- Under a grill cart, it holds the front end of a brake pedal's pivot, the pedal's spring and its detent. A separate cheek holds the pivot's rear end.
- Datum: pivot axis at the pedal's middle; x outward, y to the rear, z up.
- Pivot pin 6 mm, along y. Pedal neck 20 mm wide.
- Base underside at z = 27, with 3.2 mm screw holes at x = -50 and -13, y = -26.
- A 12 mm axle along y at x = -30, z = 19 is already in place when the bracket comes up from below.
- Spring: 9 mm across, stands at x = -14, z = -30 on an M3 peg, up to 26 N.
- Detent: M10 × 23 ball plunger along x at z = -6.6, ball centre at x = -64.7, up to 60 N.
- Pivot loads, shared equally with the cheek: 1.2 kN along x when braking, 1.3 kN upward when the middle of the pad is trodden.
- Keep above z = -40. Wet, gritty surroundings.
- 10,000 a year.

Pivot, spring and detent must keep their places relative to each other, so one folded piece carries all three. It is blanked from 2.5 mm galvanised steel.

A flange screws to the base. From it a wall drops past the pedal, turns under it as a floor for the spring, and ends in an upright tab with a 10.2 mm hole for the plunger, which is set with a nut on each side.

The wall's inner face stands 11.5 mm from the middle, 1.5 mm clear of the pedal neck. Half of the 1.3 kN load presses on the pivot hole with 650 / (6 × 2.5) = 43 MPa. That load pushes the bracket up against the base, so the screws do not carry it.

A notch, 13 mm wide and open at the top, lets the bracket rise round the axle. With 0.5 mm on each side, it also backs the axle if braking bends it.

The part in FreeCAD (millimetres):

```python
"""Brake bracket."""

import FreeCAD as App
import Part
from FreeCAD import Vector

BASE_T = 2
BRACE_T = 2.5
CLEAR = 4.8
PLAY = 0.3  # of stamped and cast fits
DECK = 105
WHEEL_D = 190
WHEEL_X = 426
AXLE_D = 12
AXLE_Z = WHEEL_D / 2
UNDER = DECK - BASE_T
PEDAL_X = 456
PEDAL_Z = 76
PEDAL_PIN = 6
DOWEL_Z = -9.5
SPRING_X = -14
BRAKE_FLOOR = -30
BALL_RISE = 2.9
BRAKE_END = -72
BRAKE_HALF = 14

# Two cheeks carry the pedal, and their notches back the axle against the braking force.
# The front one has the spring's floor and the detent's wall.
top, floor, axle, edge = UNDER - PEDAL_Z - BRACE_T, BRAKE_FLOOR - BRACE_T, WHEEL_X - PEDAL_X, BRAKE_HALF + 22
low, half, tab = AXLE_Z - PEDAL_Z - AXLE_D / 2 - 1.5, AXLE_D / 2 + 0.5, BRAKE_HALF - 2 * BRACE_T
start, end = -59, 9
middle = (start + end) / 2
inside = -BRAKE_HALF + BRACE_T
outer, inner = 2 * BRACE_T, BRACE_T  # bend radii


def fillet(shape, radius, *points):
    """Fillet the edges whose midpoints are nearest to the points."""
    edges = [min(shape.Edges, key=lambda e: e.CenterOfMass.distanceToPoint(p)) for p in points]
    return shape.makeFillet(radius, edges)


# Flange, cheek and floor
profile = [
    (-edge, top),
    (-BRAKE_HALF, top),
    (-BRAKE_HALF, floor),
    (tab, floor),
    (tab, BRAKE_FLOOR),
    (inside, BRAKE_FLOOR),
    (inside, top + BRACE_T),
    (-edge, top + BRACE_T),
    (-edge, top),
]
cheek = Part.Face(Part.makePolygon([Vector(start, y, z) for y, z in profile])).extrude(Vector(end - start, 0, 0))
cheek = fillet(cheek, outer, Vector(middle, inside, top + BRACE_T))
cheek = fillet(cheek, inner, Vector(middle, -BRAKE_HALF, top))
cheek = fillet(cheek, outer, Vector(middle, -BRAKE_HALF, floor))
cheek = fillet(cheek, inner, Vector(middle, inside, BRAKE_FLOOR))

# Detent's wall
profile = [
    (BRAKE_END - BRACE_T, 4),
    (BRAKE_END - BRACE_T, floor),
    (-50, floor),
    (-50, BRAKE_FLOOR),
    (BRAKE_END, BRAKE_FLOOR),
    (BRAKE_END, 4),
    (BRAKE_END - BRACE_T, 4),
]
wall = Part.Face(Part.makePolygon([Vector(x, -tab, z) for x, z in profile])).extrude(Vector(0, 2 * tab, 0))
wall = fillet(wall, outer, Vector(BRAKE_END - BRACE_T, 0, floor))
wall = fillet(wall, inner, Vector(BRAKE_END, 0, BRAKE_FLOOR))

# Axle notch
notch = Part.makeBox(2 * half, 2 * edge, UNDER - low, Vector(axle - half, -edge, low))
notch = fillet(notch, 4, Vector(axle - half, 0, low), Vector(axle + half, 0, low))

# Holes for the detent, the spring's peg, the pedal's pin and the mounting screws
detent = Part.makeCylinder(10.2 / 2, 6, Vector(BRAKE_END, 0, DOWEL_Z + BALL_RISE), Vector(-1, 0, 0))
peg = Part.makeCylinder(3.4 / 2, 6, Vector(SPRING_X, 0, floor))
journal = Part.makeCylinder((PEDAL_PIN + PLAY) / 2, 2 * BRAKE_HALF, Vector(0, -BRAKE_HALF, 0), Vector(0, 1, 0))
screws = [Part.makeCylinder(CLEAR / 2, 6, Vector(x, -BRAKE_HALF - 12, top)) for x in (-50, -13)]

result = cheek.fuse(wall).removeSplitter()
for tool in [notch, detent, peg, journal] + screws:
    result = result.cut(tool)
result = result.removeSplitter()
Part.show(result)
```
